Design the wheel of a flat centrifugal blower: 15 l/s against 200 Pa at 5,500 rpm, anticlockwise from above, air in from the top. Heights are from the blower's underside, in mm.

The housing leaves room from 2.4 to 29.5, and its tongue stands 48 from the axis. The inlet's radius is 38.5.

The wheel sits on a steel motor cup, 54 outside, whose top is at 23.5 with a 3 mm corner radius. The top is 1 thick and has six 2.2 holes on radius 22.7 and, midway between them, six 3.6 cooling holes on radius 24 that must stay open to the inlet. Close below the cup's top, windings reach out to 20.3 from the axis. A rotor boss 15 across stands on the cup's centre.

Each rotor is balanced in two planes by adding putty. Plastic must be V-0, with no side actions in the tool. Quantity: 50,000 a year.

Pressure comes from tip speed, so the blades reach out to 44 mm: 25 m/s, with ρu² about 770 Pa. There are 57, curved forward, moulded in PBT-GF30 V0.

A ring 3 × 3 mm ties their upper ends. It lies outside 44 mm and the back plate ends at about 43 mm, so two mould halves form both. The blades taper from 1.65 mm at the plate to about 1.1 mm, to draw upward. The ring clears the tongue by 1 mm.

The hub is bored 0.08 mm under the cup's size, but grips only on a short band near the top; below that it clears. Six studs go through the cup's holes and are staked hot, which centres the wheel and keeps it on. Six slots over the cooling holes let air through.

Twelve pockets under the plate and twelve in the ring hold the putty. Their outer walls keep it in as the wheel spins.

The part in FreeCAD (millimetres):

```python
"""Impeller. It is pressed onto the cup. Its studs pass through the cup's top; staked hot, they fill their holes and keep it centred."""

import math

import FreeCAD as App
import Part
from FreeCAD import Vector

SHEET = 1
MARK_DEPTH = 0.3
WALL = 2
ROOT_R = 0.5
CUP_D = 54
CUP_TOP = 23.5
CUP_R = 3
HUB_R, HUB_TOP, HUB_OPENING_R, HUB_GRIP, HUB_MARK_D = 29, CUP_TOP + WALL, 21.5, 0.08, 3
VENTS, HUB_VENT_R, HUB_VENT_ANGLE, HUB_VENT_L, HUB_VENT_W = 6, 24.4, -8, 4, 2.8  # the inlet sucks cooling air through the motor
BLADES, BLADE_T, BLADE_DRAFT = 57, 1.65, 0.7
BLADE_ARC = [(36.5, 0), (41, 0.4), (44.8, 3.2)]  # curved forward, for anticlockwise running
WHEEL_R, WHEEL_Z, WHEEL_TOP, PLATE_R = 44, 3.6, 28.5, 42.8
SHROUD_T, SHROUD_Z = 3, WHEEL_TOP - 3
HEEL_R, HEEL_H, HEEL_EDGE = 33.7, 4.3, 2
TRIM_POCKETS, TRIM_WEB = 12, 1.2  # in each of two planes; the putty that balances each rotor in them is left out
LOW_TRIM, TOP_TRIM = (30.7, 2.5, WHEEL_Z, 2.5), (WHEEL_R + SHROUD_T / 2, 1, WHEEL_TOP, -2)  # radius, width, mouth, depth
STUD_R, STUD_D, STUD_HOLE, STUD_HEAD, STUD_HEAD_T = 22.7, 2, 2.2, 3.2, 1.2  # one under each round mark

ORIGIN, UP, DOWN = Vector(0, 0, 0), Vector(0, 0, 1), Vector(0, 0, -1)


def turned(points):
    """A round solid from its outline in (r, z)."""
    outline = [Vector(r, 0, z) for r, z in points + points[:1]]
    return Part.Face(Part.makePolygon(outline)).revolve(ORIGIN, UP, 360)


def circles(shape, z):
    """The round edges at a height."""
    return [e for e in shape.Edges if isinstance(e.Curve, Part.Circle) and abs(e.Curve.Center.z - z) < 0.01]


def ring_of(shape, count, start=0):
    """Copies of a shape, evenly spaced around the axis."""
    return [shape.rotated(ORIGIN, UP, start + i * 360 / count) for i in range(count)]


def cup_shape(diameter, bottom, top, radius):
    cup = Part.makeCylinder(diameter / 2, top - bottom, Vector(0, 0, bottom))
    return cup.makeFillet(radius, circles(cup, top))


def wheel_envelope():
    """The shroud lies outside the back plate, so that a two-plate mould draws the blades."""
    return turned([(0, WHEEL_Z), (PLATE_R, WHEEL_Z), (WHEEL_R, SHROUD_Z), (WHEEL_R + SHROUD_T, SHROUD_Z), (WHEEL_R + SHROUD_T - 0.1, WHEEL_TOP), (0, WHEEL_TOP)])


def on_cup(r, z):
    """Places under the hub's round marks, halfway between its vents."""
    angles = [math.radians(HUB_VENT_ANGLE + (180 + 360 * i) / VENTS) for i in range(VENTS)]
    return [Vector(r * math.cos(a), r * math.sin(a), z) for a in angles]


def hub_room():
    cone_top = CUP_TOP - 2 * CUP_R
    cone = turned([(0, WHEEL_Z), (CUP_D / 2 + 0.4, WHEEL_Z), (CUP_D / 2 + 0.1, cone_top), (0, cone_top)])
    return cup_shape(CUP_D - HUB_GRIP, WHEEL_Z, CUP_TOP, CUP_R).fuse(cone).removeSplitter()


def trim_pockets(r, width, mouth, depth):
    """A ring of pockets for balancing putty, which the spin presses against their outer wall."""
    half = width / 2
    ring = turned([(r - half, mouth), (r + half, mouth), (r + half - 0.05, mouth + depth), (r - half + 0.05, mouth + depth)])
    web = Part.makeBox(2 * width, TRIM_WEB, WHEEL_TOP, Vector(r - width, -TRIM_WEB / 2, 0))
    return ring.cut(ring_of(web, TRIM_POCKETS))


staked = True

blade_h = WHEEL_TOP - WHEEL_Z - WALL
blade_foot = BLADE_T / 2
blade_tip = blade_foot - blade_h * math.tan(math.radians(BLADE_DRAFT))
blade_start, blade_middle, blade_end = [Vector(x, y, WHEEL_Z + WALL) for x, y in BLADE_ARC]
blade_centre = Part.Circle(blade_start, blade_middle, blade_end).Center


def blade_section(place, inner):
    """An upright section across the blade: its whole width if inner is 1, its outer half if 0."""
    out = (place - blade_centre).normalize()
    top = place + UP * blade_h
    points = [
        place - out * (blade_foot * inner),
        place + out * blade_foot,
        top + out * blade_tip,
        top - out * (blade_tip * inner),
    ]
    return Part.Face(Part.makePolygon(points + points[:1]))


blade_sweep = math.degrees((blade_start - blade_centre).getAngle(blade_end - blade_centre))
blade = blade_section(blade_start, 1).revolve(blade_centre, UP, blade_sweep)
blade = blade.multiFuse([
    blade_section(blade_start, 0).revolve(blade_start, UP, -180),
    blade_section(blade_end, 0).revolve(blade_end, UP, 180),
]).removeSplitter()
blades = ring_of(blade, BLADES)

wheel = turned([(0, WHEEL_Z), (HUB_R + 0.4, WHEEL_Z), (HUB_R, HUB_TOP), (0, HUB_TOP)])
wheel = wheel.makeFillet(CUP_R + WALL, circles(wheel, HUB_TOP))
wheel = wheel.multiFuse([
    Part.makeCylinder(WHEEL_R, WALL, Vector(0, 0, WHEEL_Z)),
    cup_shape(2 * HEEL_R, WHEEL_Z, WHEEL_Z + HEEL_H, HEEL_EDGE),
]).removeSplitter()
wheel = wheel.makeFillet(ROOT_R, [e for e in circles(wheel, WHEEL_Z + HEEL_H) if e.Curve.Radius < HUB_R + 0.4])
shroud = turned([(WHEEL_R, SHROUD_Z), (WHEEL_R + 2 * SHROUD_T, SHROUD_Z), (WHEEL_R + 2 * SHROUD_T, WHEEL_TOP), (WHEEL_R + 0.1, WHEEL_TOP)])
shroud = shroud.rotated(ORIGIN, UP, 180 / BLADES)  # puts its seam inside a blade
wheel = wheel.multiFuse([shroud] + blades).removeSplitter().common(wheel_envelope())
wheel = wheel.cut(hub_room()).cut(trim_pockets(*LOW_TRIM)).cut(trim_pockets(*TOP_TRIM))

opening_h = WALL + CUP_R
opening = Part.makeCylinder(HUB_OPENING_R, opening_h, Vector(0, 0, HUB_TOP), DOWN)
vent_r = HUB_VENT_W / 2
vent_in = HUB_VENT_R - HUB_VENT_L / 2 + vent_r
vent_out = HUB_VENT_R + HUB_VENT_L / 2 - vent_r
a, b = Vector(vent_in, -vent_r, HUB_TOP), Vector(vent_out, -vent_r, HUB_TOP)
c, d = Vector(vent_out, vent_r, HUB_TOP), Vector(vent_in, vent_r, HUB_TOP)
vent_outline = Part.Wire([
    Part.LineSegment(a, b).toShape(),
    Part.Arc(b, Vector(vent_out + vent_r, 0, HUB_TOP), c).toShape(),
    Part.LineSegment(c, d).toShape(),
    Part.Arc(d, Vector(vent_in - vent_r, 0, HUB_TOP), a).toShape(),
])
vent = Part.Face(vent_outline).extrude(DOWN * opening_h)
vents = ring_of(vent, VENTS, HUB_VENT_ANGLE)
marks = [Part.makeCylinder(HUB_MARK_D / 2, 2 * MARK_DEPTH, p, DOWN) for p in on_cup(HUB_VENT_R, HUB_TOP)]
wheel = wheel.cut([opening] + vents + marks)

if staked:
    studs = [Part.makeCylinder(STUD_HOLE / 2, SHEET, p, DOWN) for p in on_cup(STUD_R, CUP_TOP)]
    studs += [Part.makeCylinder(STUD_HEAD / 2, STUD_HEAD_T, p, DOWN) for p in on_cup(STUD_R, CUP_TOP - SHEET)]
else:
    stud_l = (SHEET * STUD_HOLE ** 2 + STUD_HEAD_T * STUD_HEAD ** 2) / STUD_D ** 2
    studs = [Part.makeCylinder(STUD_D / 2, stud_l, p, DOWN) for p in on_cup(STUD_R, CUP_TOP)]
wheel = wheel.multiFuse(studs).removeSplitter()

result = wheel
Part.show(result)
```
